The bolt pulls a rail clamp shut with 1.1 kN when a cam lever closes, and also takes 700 N of recoil along the rail. Distances run from the lever's pivot. The lever has a fork 4 mm wide, its floor 5.4 mm from the pivot on the tail side, and turns 178 degrees on a 3 mm pin. When it is shut, a sprung 2.4 mm plunger in the lever must lock it to the bolt: its tip then stands 3.5 mm from the pivot, at right angles to the bolt, and can be drawn back 2 mm. The bolt passes a 6.8 mm hole in the jaw. From 10.9 to 32.1 mm it lies half sunk in a rail slot 5.23 mm wide and 3.0 mm deep, and half in a base slot 5.25 mm wide. From 29 mm on, the base has a 5.2 mm hole. An M5 nut, 6.2 mm high, seats at 42.2 mm. It is used in mud and rain. 1,500 a year.

Clamping and recoil pull on different sections, so I size them separately in 42CrMo4.

- *Eye:* 3.8 mm thick, to turn in the fork, with a 3.6 mm radius round the pin. The net section is 2 × 2.1 × 3.8 = 16 mm², about 70 MPa at 1.1 kN.
- *Shank:* 5.8 mm round, so its lower half fits the 3 mm slot, with flats 5.0 mm apart that bear on the slot's sides. It drops to 5 mm at 26 mm, ahead of the base's hole.
- *Thread:* M5 to 49.3 mm, past the nut; about 78 MPa.
- *Lock:* a lobe reaches 5.2 mm from the pivot on the tail side, with a notch 2.7 mm wide and its floor at 3.5 mm. Drawn back 2 mm, the plunger clears the lobe by about 0.3 mm, and the lobe clears the fork's floor by 0.2 mm.

The bolt is turned with an 11 mm head, which leaves stock for the lobe, then milled, reamed and phosphated.

The model, in FreeCAD:

```python
"""Cross bolt. Along z from the pivot, which runs along x; the flats of the shank take recoil in the rail's slot."""

import FreeCAD as App
import Part
from FreeCAD import Vector

FLUTE_R = 1.6
PRESS = 0.02  # interference of pins
BOLT_D, BOLT_AF, BOLT_SHANK, EYE_R, EYE_T, EYE_NECK = 5.8, 5, 26, 3.6, 3.8, 8.1
EYE_LOBE, EYE_BLANK, EYE_ROOT = 1.6, 11, 3.5  # a lobe in the fork lifts the lock plunger and carries its notch, clear of the eye's ring
THREAD_D, THREAD_HI = 5, 49.3
PIVOT_D = 3
LOCK_NOTCH = 2.7
LOCK_TIP = 3.5
BOLT_OUT = [(EYE_BLANK, -EYE_R - 0.3), (EYE_BLANK, EYE_ROOT - (EYE_BLANK - BOLT_D) / 2), (BOLT_D, EYE_ROOT), (BOLT_D, BOLT_SHANK), (THREAD_D, BOLT_SHANK + 0.4),
            (THREAD_D, THREAD_HI - 0.55), (THREAD_D - 1.1, THREAD_HI)]


def turned(outline):
    """Solid of revolution about z from (diameter, z) points."""
    points = [Vector(0, 0, outline[0][1])]
    points += [Vector(d / 2, 0, z) for d, z in outline]
    points += [Vector(0, 0, outline[-1][1]), points[0]]
    face = Part.Face(Part.makePolygon(points))
    return face.revolve(Vector(0, 0, 0), Vector(0, 0, 1), 360)


head = turned(BOLT_OUT[:3])
shank = turned(BOLT_OUT[2:5])
shank.rotate(Vector(0, 0, 0), Vector(0, 0, 1), 90)  # seam under a flat
thread = turned(BOLT_OUT[4:])

# round end of the eye, with its lobe
eye = Part.makeBox(2 * EYE_BLANK, 2 * EYE_R + EYE_LOBE, THREAD_HI + EYE_R, Vector(-EYE_BLANK, -EYE_R, -EYE_R))
eye = eye.makeFillet(EYE_R, [e for e in eye.Edges if e.CenterOfMass.z < 0 and e.BoundBox.YLength < 1])

# cheeks of the eye
cheeks = []
for x in (EYE_T / 2, -EYE_T / 2 - 4):
    cheek = Part.makeBox(4, 2 * EYE_BLANK, 14, Vector(x, -EYE_BLANK, EYE_NECK - 14))
    cheeks.append(cheek.makeFillet(FLUTE_R, [e for e in cheek.Edges if e.BoundBox.YLength > EYE_BLANK]))

flats = [Part.makeBox(10, 3, BOLT_SHANK, Vector(-5, y, EYE_NECK)) for y in (BOLT_AF / 2, -BOLT_AF / 2 - 3)]

pivot = Part.makeCylinder((PIVOT_D - PRESS) / 2, 2 * EYE_BLANK, Vector(-EYE_BLANK, 0, 0), Vector(1, 0, 0))

# notch for the lock plunger
notch = Part.makeBox(EYE_BLANK, 3, LOCK_NOTCH, Vector(-EYE_BLANK / 2, LOCK_TIP, -LOCK_NOTCH / 2))

bolt = head.common(eye).fuse(shank.cut(flats)).fuse(thread)
result = bolt.cut(cheeks).cut(pivot).cut(notch)
Part.show(result)
```
